This plate is the moving top of a cryogenic positioner (20 a year, vacuum, down to 4 K) and carries 0.5 kg around a Ø13 mm light path. Seen from above, the load has M2 screws 20 mm out at 0°, 120° and 240° and 12.8 mm out at 60°, 180° and 300°, and 2 mm dowels 17 mm out at 180° and 25 mm out at 0°. Below, every 120° from 0°, two ball joints sit at (16.2, ±7) mm, each with a Ø9.56 × 0.6 spigot and a Ø6.33 plunger that needs 3.6 mm of depth and pushes up with 10.6 N; their M2 threads are at (22.20, 8.49), (11.61, 2.86), (22.37, −7.43) and (10.96, −3.72), and their 1 mm pins at (20.26, 11.08), (10.55, 5.92), (20.91, −10.32) and (10.44, −6.92).

Depth sets the thickness. The plungers need bores 3.6 mm deep, and a 5 mm plate leaves a 1.4 mm floor above them, ample for 10.6 N. The joint screws go in from above. Their counterbores are 3 mm deep, so 2 mm heads stay below the load's face and 2 mm of metal remains under them, or 1.3 mm where a spigot's recess reaches under a head's edge.

I mill the plate from titanium grade 2, which is light and tough at 4 K. The outline is Ø53, with three R33 scallops that take out metal where no joint sits. They reach in to radius 20.2, which leaves 2.2 mm beside the dowel hole at radius 17. The opposite dowel gets a slot open to the rim, so the two dowels locate the load without fighting over their spacing. The aperture is Ø15. Recesses of Ø9.6 centre the joints' spigots. Three shallow grooves cross the underside.

The part in CadQuery (millimetres):

```python
"""Platform, with its underside at z = 0. The brief's 0°, the x of its joints' places, lies at 330° here."""

import math
import cadquery as cq

PADS = (270, 30, 150)  # directions of the platform's scallops
LOBES = (330, 90, 210)  # directions of the platform's lobes, which carry the joints
UPPER_BALL = (16.2, 7)  # out along a lobe, and to each side of it
UPPER_RING_TURN = {-1: 28, 1: 162}  # from the lobe's direction
EDGE, LEAD_IN = 0.2, 0.3  # broken edges and lead-ins
M2 = (2, 0.4)
M2_CLEAR = 2.2
M2_SINK = 4.3
PIN_SEAT = 1.05
PLATFORM_D, PLATFORM_T, APERTURE, PLATFORM_EDGE = 53, 5, 15, 0.3
SCALLOP_R, SCALLOP_IN = 33, 20.2
PLATFORM_WEB = 2  # under the screw heads
INNER_TAPS_R, OUTER_TAPS_R = 12.8, 20
DOWEL_D, DOWEL_R, DOWEL_SLOT_FROM = 2, 17, 24.5
RELIEF_W, RELIEF_DEPTH = 4.6, 0.6
RING_SCREWS = [(-6, -1.5), (6, -1.5)]
PILOT_BORE = 9.6
PILOT_BORE_DEPTH = 0.7
RING_PINS, RING_PIN_DEPTH = [(-5.5, 1.7), (5.5, 1.7)], 3.6  # clock and guide the ring before its spring bears
SEAT_BORE, SEAT_BORE_DEPTH = 6.4, 3.6


def polar(radius, angle):
    return (radius * math.cos(math.radians(angle)), radius * math.sin(math.radians(angle)))


def turn(angle, axis=(0, 0, 1)):
    return cq.Location((0, 0, 0), axis, angle)


STRUTS = [(pad, side) for pad in PADS for side in (-1, 1)]
UPPER_RINGS = [
    turn(pad + side * 60) * cq.Location((UPPER_BALL[0], -side * UPPER_BALL[1], 0))
    * turn(UPPER_RING_TURN[side]) * turn(180, (0, 1, 0))
    for pad, side in STRUTS
]


def plan(frames, points=((0, 0),)):
    """Where those points of each frame lie, seen from above."""
    return [(frame * cq.Location((x, y, 0))).toTuple()[0][:2] for frame in frames for x, y in points]


LOAD_HOLES = [polar(OUTER_TAPS_R, lobe) for lobe in LOBES] + [polar(INNER_TAPS_R, pad) for pad in PADS]
DOWEL_HOLE = polar(DOWEL_R, LOBES[0] - 180)


def platform_outline():
    radius, scallop_at = PLATFORM_D / 2, SCALLOP_IN + SCALLOP_R
    # half the angle that a scallop takes out of the rim
    half = math.degrees(math.acos((radius**2 + scallop_at**2 - SCALLOP_R**2) / (2 * radius * scallop_at)))
    outline = cq.Workplane("XY").moveTo(*polar(radius, PADS[0] - half))
    for pad in PADS:
        outline = (
            outline
            .threePointArc(polar(SCALLOP_IN, pad), polar(radius, pad + half))
            .threePointArc(polar(radius, pad + 60), polar(radius, pad + 120 - half))
        )
    return outline.close()


def joint_bore():
    """The recess for a joint's spigot and the bore for its plunger, each with a lead-in."""
    return (
        cq.Workplane("XZ")
        .polyline([
            (0, SEAT_BORE_DEPTH),
            (SEAT_BORE / 2, SEAT_BORE_DEPTH), (SEAT_BORE / 2, PILOT_BORE_DEPTH + LEAD_IN), (SEAT_BORE / 2 + LEAD_IN, PILOT_BORE_DEPTH),
            (PILOT_BORE / 2, PILOT_BORE_DEPTH), (PILOT_BORE / 2, EDGE / 2), (PILOT_BORE / 2 + EDGE / 2, 0),
            (0, 0),
        ])
        .close()
        .revolve(360, (0, 0, 0), (0, 1, 0))
    )


bore = joint_bore().val()
joint_bores = cq.Workplane("XY").pushPoints(plan(UPPER_RINGS)).eachpoint(lambda place: bore.moved(place))
ring_pins = (
    cq.Workplane("XY")
    .pushPoints(plan(UPPER_RINGS, RING_PINS))
    .circle(PIN_SEAT / 2)
    .extrude(RING_PIN_DEPTH)
)
reliefs = (
    cq.Workplane("XY")
    .polarArray(PLATFORM_D / 4, PADS[0], 360, 3)
    .box(PLATFORM_D / 2, RELIEF_W, RELIEF_DEPTH, centered=(True, True, False))
)

platform = (
    platform_outline()
    .extrude(PLATFORM_T)
    .faces(">Z").workplane(origin=(0, 0, 0))
    .hole(APERTURE)
    .faces(">Z").edges().chamfer(PLATFORM_EDGE)
    .faces("<Z").edges().chamfer(EDGE)
    .faces(">Z").workplane(origin=(0, 0, 0))
    .pushPoints(plan(UPPER_RINGS, RING_SCREWS))
    .cboreHole(M2_CLEAR, M2_SINK, PLATFORM_T - PLATFORM_WEB)
    .cut(joint_bores)
    .cut(ring_pins)
)

# the load is screwed on with M2 and located by two 2 mm dowels, one in a hole and one in a slot
platform = (
    platform
    .faces(">Z").workplane(origin=(0, 0, 0))
    .pushPoints(LOAD_HOLES)
    .hole(M2[0])
    .pushPoints([DOWEL_HOLE])
    .hole(DOWEL_D)
    .pushPoints([polar(PLATFORM_D / 2, LOBES[0])])
    .slot2D(2 * (PLATFORM_D / 2 - DOWEL_SLOT_FROM) + DOWEL_D, DOWEL_D, LOBES[0])
    .cutThruAll()
    .cut(reliefs)
)

result = platform
```
